The tips of a grapple jaw's two side plates, 284 mm apart inside, are to be joined by a cross strip whose leading edge slides under logs and scrapes over soil and stones. When this jaw alone takes the closing force, about 17 kN can press on the middle of that edge, up to 30 degrees off the strip's own plane. The opposite jaw's strip passes below it with 10 mm to spare as the jaws close, and 300 are needed each year.

The strip has to resist both grinding and bending, so I take wear steel of 450 HB. It is 284 mm long, to fit between the side plates, and 60 × 10 mm in section.

Of the 17 kN, 8.5 kN acts across the flat. Counting the ends as free, and with the edge's bevel taken off the section, that bends it with 8,500 × 284 / 4 / 900 mm³ = 671 MPa. The part along the plane adds about 215 MPa. Wear steel yields at about 1,200 MPa; structural S355 would stay bent.

The leading edge is ground at 35 degrees over 10 mm, so that it lifts a log instead of pushing it. It ends 3 mm thick, not sharp, because a knife edge would chip on stones and cut into the timber. The strip is laser cut, and the bevel is the only further shaping.

The part in FreeCAD (millimetres):

```python
"""Inner blade."""

import math
import FreeCAD as App
import Part
from FreeCAD import Vector


def tan(angle):
    return math.tan(math.radians(angle))


END_FLOAT = 1
LEVER_Y = 98  # outer faces of the near and far levers
BOSS_L = 42
INNER_Y = LEVER_Y + 2 * END_FLOAT + BOSS_L  # inside faces of the inner jaw's side plates
BLADE_W, BLADE_T, BLADE_EDGE, BLADE_BEVEL = 60, 10, 3, 35
length = 2 * INNER_Y

points = [
    Vector(0, -length / 2, 0),
    Vector(BLADE_W, -length / 2, 0),
    Vector(BLADE_W, -length / 2, BLADE_T),
    Vector((BLADE_T - BLADE_EDGE) / tan(BLADE_BEVEL), -length / 2, BLADE_T),
    Vector(0, -length / 2, BLADE_EDGE),
]
profile = Part.Face(Part.makePolygon(points + [points[0]]))
strip = profile.extrude(Vector(0, length, 0))

result = strip
Part.show(result)
```
